A driven wheel pokes up through the floor of an indoor robot, next to electronics. Design the cover over that opening, which keeps out what the tyre throws up.

Measure from the wheel's axle along the robot, and from the ground for height. The tyre is 140 mm in diameter and 44 wide, with its axle at 70, and rises another 10 on bumps. The floor plate's top is at 132, and its opening is 124 long and 54 wide. On the inboard side stands a steel rib, 174 high, 29 mm from the tyre's middle plane. Outboard, the housing's inner face is 43 mm from that plane; the housing is lowered over the frame later and must not catch. The cover carries no load. It becomes part of the welded, painted frame. Two per robot, 600 a year.

The rib and the housing already close the two ends, so the cover needs only a roof and two legs: a U of 2 mm S235, laser-cut and bent twice. Steel lets it be welded to floor and rib and painted with them.

At full bump the tyre's top is at 150 mm. The roof's underside lies at 156, which leaves 6 mm. Inside, the legs are 128 mm apart, so they stand on the floor just outside the 124 mm opening.

The U is 70 mm wide. It starts at the rib and ends 2 mm short of the housing, which can then slide down past it. That gap stays open; it faces the housing's wall, not the electronics.

The part in CadQuery (millimetres):

```python
"""Wheel arch. With the rib and the housing at its ends, it keeps what the tyre throws out of the hull.

y runs along the robot from the wheel's axle, z up from the ground. x = 0 is the arch's own middle, 6 outboard of the tyre's middle plane.
"""

import cadquery as cq

WIDTH = 450
BASE_Z, BASE_T, BASE_INSET = 128, 4, 4  # the floor plate: its underside, its thickness, and its edge's inset from the housing's outer face
FLOOR_Z = BASE_Z + BASE_T
FRAME_T, BRACKET_T = 3, 2
RAIL_X = 148
BULKHEAD_X = WIDTH / 2 - BASE_INSET
ARCH_L = 132
ARCH_Z = 158

arch_w = BULKHEAD_X - RAIL_X - FRAME_T
arch_h = ARCH_Z - FLOOR_Z
floor = cq.Workplane("XY", origin=(0, 0, FLOOR_Z))

# a bent sheet: the inside radii are its thickness
inside = (
    floor.box(arch_w, ARCH_L - 2 * BRACKET_T, arch_h - BRACKET_T, centered=(True, True, False))
    .edges("|X and >Z")
    .fillet(BRACKET_T)
)
arch = (
    floor.box(arch_w, ARCH_L, arch_h, centered=(True, True, False))
    .edges("|X and >Z")
    .fillet(2 * BRACKET_T)
    .cut(inside)
)

result = arch
```
